- Foot of a floor-mounted robot arm: carries the swing joint, takes in the cables at the rear and holds the swing's grease. Datum: swing axis and floor; x forward, z up.
- Swing reducer: 400 mm spigot, face at z = 180, 20 M16 on a 468 circle.
- Cable tube: 84 mm, pressed in on the axis. Twelve leads reach it from behind, out of the grease.
- Stop lever: pivots at x = -350, z = 256, on a 16 mm shoulder screw. At 27.5° to either side it must be caught 67 mm from its pivot, at z = 256 to 276, against 68 kN.
- Connector plate, 392 x 190 mm, upright at the rear; a service opening above it.
- Front cover, 292 x 150 mm, upright on a face at x = 275; it closes the front end of the cable duct.
- Loads: about 13 kN m of tilt, 12.3 kN m of swing torque.
- A dog sweeps out to 272 mm radius above z = 258; the head sweeps everything above 293.
- Plot 700 x 950 mm, M20 anchors, IP54. 1,500 a year.

The base has to be stiff, hollow and grease-tight, so it is a cored sand casting in ductile iron. At 1,500 a year the pattern pays.

A 520 mm drum carries the reducer's face. Under it a 15 mm floor parts two rooms: the grease stands on it at z = 143, and the cables pass below it, so the leads stay dry. The duct opens into a rear box with 16 mm walls, which has the plate's face at the back and the opening on top.

Two posts at x = -311, y = ±70, nearly 60 mm thick at the foot, catch the lever. The force acts 37 mm above the box, so the bending stress is 68 kN x 37 / 20,800 mm³ = 121 MPa. They stand outside the dog's sweep. The weak spot is the box's top under them, which is hollow beneath. If it were 16 mm thick like the walls, then as a plate round a stiff 60 mm boss, with the force 45 mm above its middle, it would see up to 3 x 68 kN x 45 / (π x 30 x 16² mm³) = 380 MPa, and common ductile irons yield at 250 to 320 MPa. So the top is 30 mm thick, down to z = 199, from the service opening to the box's front wall. The force is then 52 mm above its middle, and the stress is about 3 x 68 kN x 52 / (π x 30 x 30² mm³) = 125 MPa.

Eight M20 anchors sit in pairs at the corners. Only the feet touch the floor; the rest of the underside is 3 mm higher, which leaves little to face. The feet are machined first, and the casting then stands on them for the other cuts.

The part in build123d (millimetres):

```python
"""Base."""

import functools
import math
from types import SimpleNamespace
from build123d import *

O, X, Y, Z = Vector(), Vector(1, 0, 0), Vector(0, 1, 0), Vector(0, 0, 1)
DRAFT = 1.5
STOCK = 3  # left on a casting where it is machined
PITCH = {3: 0.5, 4: 0.7, 5: 0.8, 6: 1, 8: 1.25, 10: 1.5, 12: 1.75, 16: 2, 20: 2.5}
TAP_DRILL = {3: 2.5, 4: 3.3, 5: 4.2, 6: 5, 8: 6.8, 10: 8.5, 12: 10.2, 16: 14, 20: 17.5}
CLEARANCE = {3: 3.4, 4: 4.5, 5: 5.5, 6: 6.6, 8: 9, 10: 11, 12: 13.5, 16: 17.5, 20: 22}
COUNTERBORE = {5: 10, 6: 11, 8: 15, 10: 18, 12: 20, 16: 26, 20: 40}


def plane(at, way, across=None):
    """The plane through a point that looks along way."""
    return Plane(Vector(at), across or (Y if abs(Vector(way).X) > 0.99 else X), way)


def ring(centre, axis, radius, angles):
    """Points on a circle about X, Y or Z. angles: a list, or a count for even spacing."""
    u, v = (Y, Z) if axis.X else (X, Z) if axis.Y else (X, Y)
    angles = [360 * k / angles for k in range(angles)] if isinstance(angles, int) else angles
    return [Vector(centre) + u * radius * math.cos(math.radians(a)) + v * radius * math.sin(math.radians(a)) for a in angles]


def toward(axis, angle):
    return ring(O, axis, 1, [angle])[0]


def spaced(count, first):
    return [first + 360 * k / count for k in range(count)]


def mirrored(points):
    """The points and their images across y = 0."""
    return [Vector(x, side * y, z) for x, y, z in points for side in (-1, 1)]


def contour(corners):
    """A face through (x, y) or (x, y, radius) corners."""
    marks = []
    for a, b, c in zip([corners[-1], *corners], corners, [*corners[1:], corners[0]]):
        here = Vector(*b[:2])
        u, v = (Vector(*a[:2]) - here).normalized(), (Vector(*c[:2]) - here).normalized()
        half = math.radians(u.get_angle(v)) / 2
        r = b[2] if len(b) > 2 else 0
        marks.append([here + u * r / math.tan(half), here + (u + v).normalized() * (r / math.sin(half) - r), here + v * r / math.tan(half)] if r else [here])
    edges = []
    for mark, following in zip(marks, [*marks[1:], marks[0]]):
        if len(mark) > 1:
            edges.append(Edge.make_three_point_arc(*mark))
        edges.append(Edge.make_line(mark[-1], following[0]))
    face = Face(Wire(edges))
    return face if face.normal_at().Z > 0 else -face


def oblong(x0, x1, y0, y1, radius=0):
    return contour([(x0, y0, radius), (x1, y0, radius), (x1, y1, radius), (x0, y1, radius)])


def spun(profile, at=O, way=Z):
    """A solid of revolution through (diameter, height) or (diameter, height, corner radius) points."""
    section = Plane.XZ * contour([(p[0] / 2, *p[1:]) for p in profile])
    return plane(at, way) * Solid.revolve(section, 360, Axis.Z)


def prism(face, at, way, length, across=None):
    return Solid.extrude(plane(at, way, across) * face, Vector(way) * length)


def block(a, b):
    low, high = Vector(*map(min, a, b)), Vector(*map(max, a, b))
    return Solid.make_box(*(high - low), Plane(low))


def slab(face, level, out, back=0, edge=0, back_edge=0, draft=DRAFT):
    """A cast slab: its outline lies in the parting plane, and it narrows to both sides and has rounded edges."""
    with BuildPart() as part:
        for length, side in ((out, 1), (back, -1)):
            if length:
                add(level * Solid.extrude_taper(face, Z * length, draft) if side > 0 else level * Solid.extrude_taper(face, Z * length, draft).mirror(Plane.XY))
        for radius, end in ((edge, -1), (back_edge, 0)):
            if radius:
                fillet(part.faces().sort_by(Axis(level.origin, level.z_dir))[end].edges(), radius)
    return part.solid()


FEATURES = []


def note(kind, **sizes):
    FEATURES.append(SimpleNamespace(kind=kind, **sizes))


def cut(*tools):
    add(list(tools), mode=Mode.SUBTRACT, clean=False)


def listed(points):
    return [Vector(p) for p in points] if isinstance(points, list) else [Vector(points)]


def seat(points, way, d, above, inside=0, fit=False):
    """A flat round floor at each point, cleared so far above it. A fit is finished to H7 and has a lead-in at its mouth; inside leaves the middle uncut."""
    note("seat", at=listed(points), way=way, d=d, above=above, inside=inside, fit=fit)
    mouth = [(d, above - 1), (d + 4, above + 1)] if fit else [(d, above)]
    cut(*(spun([(inside, 0), (d, 0), *mouth, (inside, mouth[-1][1])], p, way) for p in listed(points)))


def flat(a, b, way, cutter=20):
    """A box between two corners, milled away from the side that way points to; its upright corners keep the cutter's radius."""
    frame = plane(O, way)
    u, v = zip(*(sorted(pair) for pair in zip(frame.to_local_coords(Vector(a)), frame.to_local_coords(Vector(b)))))
    note("flat", at=[Vector(a), Vector(b)], way=way, cutter=cutter)
    cut(prism(oblong(u[0], v[0], u[1], v[1], cutter / 2), way * u[2], way, v[2] - u[2]))


def holes(points, way, d, depth, above=0, reamed=False, mouth=0):
    """Drilled holes; each ends in the drill's point, which a reamer stops short of. mouth: the diameter of a countersink."""
    note("hole", at=listed(points), way=way, d=d, depth=depth, above=above, reamed=reamed, mouth=mouth)
    drill = round(d) - 0.3 if reamed else d
    left = [(drill, 0.5 - depth), (d, 0.5 - depth)] if reamed else []
    top = [(d, above - (mouth - d) / 2), (mouth, above)] if mouth else [(d, above)]
    cut(*(spun([(0, above), (0, -depth - 0.3 * drill), (drill, -depth), *left, *top], p, way) for p in listed(points)))


def zero_hole(centre, axis, d, angle):
    """Each joint has two 6 H7 holes, one in each link; the pins of a gauge enter both when the joint stands at zero"""
    way = toward(axis, angle)
    holes(centre + way * d / 2, way, 6, 10, above=3, reamed=True)


def tapped(points, way, m, depth, above=0, pitch=None, hole=None, mouth=0):
    """Tapped holes, drawn at the major diameter. The drill goes three pitches deeper, or as deep as hole. mouth: the diameter of a countersink."""
    d = m - pitch if pitch else TAP_DRILL[m]
    hole = hole or depth + 3 * (pitch or PITCH[m])
    note("thread", at=listed(points), way=way, m=m, d=d, depth=depth, hole=hole, above=above, pitch=pitch or PITCH[m], mouth=mouth)
    top = [(m, above - (mouth - m) / 2), (mouth, above)] if mouth else [(m, above)]
    cut(*(spun([(0, above), (0, -hole - 0.3 * d), (d, -hole), (d, -depth), (m, -depth), *top], p, way) for p in listed(points)))


def sunk(points, way, m, grip, above, washer=False):
    """Counterbored holes for socket screws whose heads or washers bear at the points."""
    seat(points, way, COUNTERBORE[m] + 2 * washer, above)
    holes(points, way, CLEARANCE[m], grip + 1)


FOOT_HALF, FOOT_FRONT, FOOT_REAR, FOOT_TOP, FOOT_RELIEF = 312, 305, -300, 33, 3
DRUM_D, DRUM_TOP, BASE_WALL = 520, 180, 16
FRONT_FACE, FRONT_HALF = 275, 162
BOX_REAR, BOX_FRONT, BOX_HALF, BOX_TOP, DUCT_HALF = -490, -335, 225, 232, 186
POSTS, POST_D = mirrored([(-311, 70, 288)]), 56  # the swing's stop: the head's dog pushes a lever over against one or the other
LEVER_PIVOT, LEVER, PIVOT_SHOULDER = Vector(-350, 0, 256), (-18, 118, 30, 20), (16, 30)  # the lever's ends from its pivot, width, thickness
PIVOT_SEAT = LEVER_PIVOT + Z * (LEVER[3] + 0.3 - PIVOT_SHOULDER[1])
BASE_FLOOR, SUMP_FLOOR, DUCT_ROOF = 13, 143, 128
STOP_ROOF = 199  # the box's top is 30 thick under the posts, whose load bends it
SUMP_PORT, EARTH_POINT = Vector(0, 255, 152), Vector(0, 284, 31)  # the swing grease's outlet, and the terminal for the plant's earth
ANCHORS = mirrored([(220, 272, 31), (262, 218, 31), (-215, 272, 31), (-260, 222, 31)])  # eight M20 foundation bolts
FOOT_DOWELS = mirrored([(170, 278, FOOT_TOP), (-165, 262, FOOT_TOP)])
FOOT_JACKS = mirrored([(-60, 282, FOOT_TOP), (60, 282, FOOT_TOP)])  # levelling screws, also to hold it on the mill
LID = (-484, -376, 214)
LID_SCREWS = mirrored([(x, y, BOX_TOP) for x in (-474, -386) for y in (70, 202)])
FRONT_COVER = (146, 16, 166)  # half width, bottom, top
FRONT_SCREWS = [Vector(FRONT_FACE, y, z) for y in (-136, 0, 136) for z in (26, 156)] + mirrored([(FRONT_FACE, 136, 91)])
REAR_PLATE = (196, 22, 212)
REAR_SCREWS = mirrored([(BOX_REAR, y, z) for y in (62, 184) for z in (33, 201)] + [(BOX_REAR, 184, 117)])
SWING_ZERO = 108
SWING_SPIGOT = 400
SWING_CASE_SCREWS = ring((0, 0, DRUM_TOP), Z, 234, spaced(20, 9))
TUBE_SEAT = 84
BASE_BRACKET_SCREWS = mirrored([(-430, 36, 30)])


def blend(part, radius, where=lambda edge: True):
    """Fillets the corners that the last feature made."""
    fillet(part.edges(Select.NEW).filter_by(where), radius)


def base_plan(inset=0):
    with BuildSketch() as plan:
        Circle(DRUM_D / 2 - inset)
        add(oblong(BOX_FRONT - 40, 0, inset - DUCT_HALF + 3, DUCT_HALF - 3 - inset))
        add(oblong(0, FRONT_FACE - 1 - inset, inset - FRONT_HALF, FRONT_HALF - inset, 22 - inset))
        fillet([v for v in plan.vertices() if abs(math.hypot(v.X, v.Y) - DRUM_D / 2 + inset) < 0.01 and abs(v.Y) > 1], 25 + inset)
    return plan.face()


def box_plan(inset=0):
    side = [(BOX_REAR + 1 + inset, BOX_HALF - inset, 24 - inset), (BOX_FRONT - inset, BOX_HALF - inset, 20 - inset), (BOX_FRONT + 14 - inset, DUCT_HALF - inset, 12 + inset), (-256 - inset, DUCT_HALF - inset, 20 - inset)]
    return contour([(x, -y, r) for x, y, r in side] + side[::-1])


@functools.cache
def base_skin():
    side = [(BOX_FRONT - 20, 150), (BOX_FRONT - 20, BOX_HALF - 6), (FOOT_REAR - 8, 262, 20), (FOOT_REAR + 30, FOOT_HALF, 40), (-105, FOOT_HALF, 14), (-90, FOOT_HALF - 12, 14), (95, FOOT_HALF - 12, 14), (110, FOOT_HALF, 14),
            (FOOT_FRONT, FOOT_HALF, 45), (FOOT_FRONT, FRONT_HALF + 22, 14), (FRONT_FACE - 8, FRONT_HALF - 8)]
    level = Plane.XY.offset(FOOT_RELIEF)
    with BuildPart() as skin:
        add(slab(base_plan(), level, DRUM_TOP - 4 - FOOT_RELIEF, edge=6))
        add(slab(box_plan(), level, BOX_TOP - 3 - FOOT_RELIEF, edge=6))
        blend(skin, 12)
        add(slab(contour([(p[0], -p[1], *p[2:]) for p in side] + side[::-1]), level, FOOT_TOP - FOOT_RELIEF, edge=4, draft=3))
        blend(skin, 8)
        for at, d in ((LEVER_PIVOT, 40), *((p, POST_D) for p in POSTS)):
            add(slab(Face(Wire.make_circle(d / 2 + 2)), Plane((at.X, at.Y, BOX_TOP - 10)), at.Z + STOCK - BOX_TOP + 10))
        blend(skin, 4)
        add(spun([(0, DRUM_TOP - 10), (496, DRUM_TOP - 10), (494, DRUM_TOP + STOCK), (0, DRUM_TOP + STOCK)]))
        add(slab(oblong(LID[0] + 4, LID[1] + 2, -LID[2], LID[2], 12), Plane.XY.offset(BOX_TOP - 6), 6 + STOCK, draft=5))
        for x0, x1 in ((130, FOOT_FRONT - 8), (FOOT_REAR + 22, -120)):
            for y0, y1 in ((196, FOOT_HALF - 8), (8 - FOOT_HALF, -196)):
                add(slab(oblong(x0, x1, y0, y1, 40), level, 0, FOOT_RELIEF + STOCK, draft=5))  # feet
        add(block((FRONT_FACE - 12, -FRONT_COVER[0] + 3, FRONT_COVER[1]), (FRONT_FACE + STOCK, FRONT_COVER[0] - 3, FRONT_COVER[2])))
        add(block((BOX_REAR + 14, -REAR_PLATE[0], REAR_PLATE[1]), (BOX_REAR - STOCK, REAR_PLATE[0], REAR_PLATE[2])))
    return skin.part


@functools.cache
def base_room():
    with BuildPart() as room:
        floor = Plane.XY.offset(BASE_FLOOR)
        add(slab(base_plan(BASE_WALL + 2), floor, DUCT_ROOF - BASE_FLOOR))
        add(slab(box_plan(BASE_WALL), floor, BOX_TOP - BASE_WALL - 3 - BASE_FLOOR))
        cut(block((LID[1] - 40, -BOX_HALF, STOP_ROOF), (0, BOX_HALF, BOX_TOP)))  # thickens the top; the service opening is cut through it below
        cut(*(spun([(0, BASE_FLOOR - p.Z), (28, BASE_FLOOR - p.Z), (24, 0), (0, 0)], p) for p in BASE_BRACKET_SCREWS))
        add(spun([(0, DUCT_ROOF - 5), (76, DUCT_ROOF - 5), (76, SUMP_FLOOR + STOCK), (104, SUMP_FLOOR + STOCK), (110, SUMP_FLOOR), (SWING_SPIGOT - 2 * STOCK, SUMP_FLOOR, 5), (SWING_SPIGOT - 2 * STOCK, DRUM_TOP + 8), (0, DRUM_TOP + 8)]))
        add(prism(oblong(LID[0] + 20, LID[1] - 20, 30 - LID[2], LID[2] - 30, 15), Z * (BOX_TOP - 40), Z, 50))
        add(prism(oblong(22 - FRONT_COVER[0], FRONT_COVER[0] - 22, FRONT_COVER[1] + 22, DUCT_ROOF - 6, 15), X * (FRONT_FACE - 40), X, 50))
        add(prism(oblong(24 - REAR_PLATE[0], REAR_PLATE[0] - 24, REAR_PLATE[1] + 22, REAR_PLATE[2] - 22, 15), X * (BOX_REAR - 10), X, 50))
    return room.part


with BuildPart() as base:
    add(base_skin())
    cut(base_room())
    for x0, x1 in ((100, 345), (-320, -95)):
        for side in (-1, 1):
            flat((x0, side * 165, 0), (x1, side * 380, -STOCK - 1), -Z)
    seat(Z * DRUM_TOP, Z, 504, 6)
    seat(Z * (DRUM_TOP - 12), Z, SWING_SPIGOT, 12, fit=True)
    seat(Z * SUMP_FLOOR, Z, 112, STOCK + 1)
    seat(Z * (DUCT_ROOF - 1), Z, TUBE_SEAT, SUMP_FLOOR - DUCT_ROOF + 1, fit=True)
    flat((LID[0] - 70, -LID[2] - 30, BOX_TOP), (LID[1] + 3, LID[2] + 30, BOX_TOP + 5), Z)
    seat(POSTS, Z, POST_D + 8, STOCK + 1)
    tapped(POSTS, Z, 20, 30)
    seat(LEVER_PIVOT, Z, 48, STOCK + 1)
    seat(PIVOT_SEAT, Z, PIVOT_SHOULDER[0], LEVER_PIVOT.Z - PIVOT_SEAT.Z)
    tapped(PIVOT_SEAT, Z, 12, 21, hole=24)
    for low, high in ((FOOT_TOP + 10, DRUM_TOP), (FRONT_COVER[1] - 2, FOOT_TOP + 10)):
        flat((FRONT_FACE, -FRONT_COVER[0] - 32, low), (FRONT_FACE + 105, FRONT_COVER[0] + 32, high), Z, 63)
    flat((BOX_REAR, -REAR_PLATE[0] - 32, REAR_PLATE[1] - 2), (BOX_REAR - 75, REAR_PLATE[0] + 32, BOX_TOP), Z, 63)
    sunk(ANCHORS, Z, 20, 32, 5)
    holes(FOOT_DOWELS, Z, 16, FOOT_TOP + 2, reamed=True)
    tapped(FOOT_JACKS, Z, 10, FOOT_TOP)
    tapped(SWING_CASE_SCREWS, Z, 16, 28)
    tapped(SUMP_PORT, Y, 10, 12, above=2, pitch=1, hole=64)
    seat(EARTH_POINT, Z, 20, 5)
    tapped(EARTH_POINT, Z, 8, 15)
    tapped(LID_SCREWS, Z, 6, 11)
    tapped(FRONT_SCREWS, X, 6, 11)
    tapped(REAR_SCREWS, -X, 6, 11)
    tapped(BASE_BRACKET_SCREWS, Z, 6, 13)
    zero_hole(Z * 160, Z, DRUM_D - 8, SWING_ZERO)

result = base.part
```
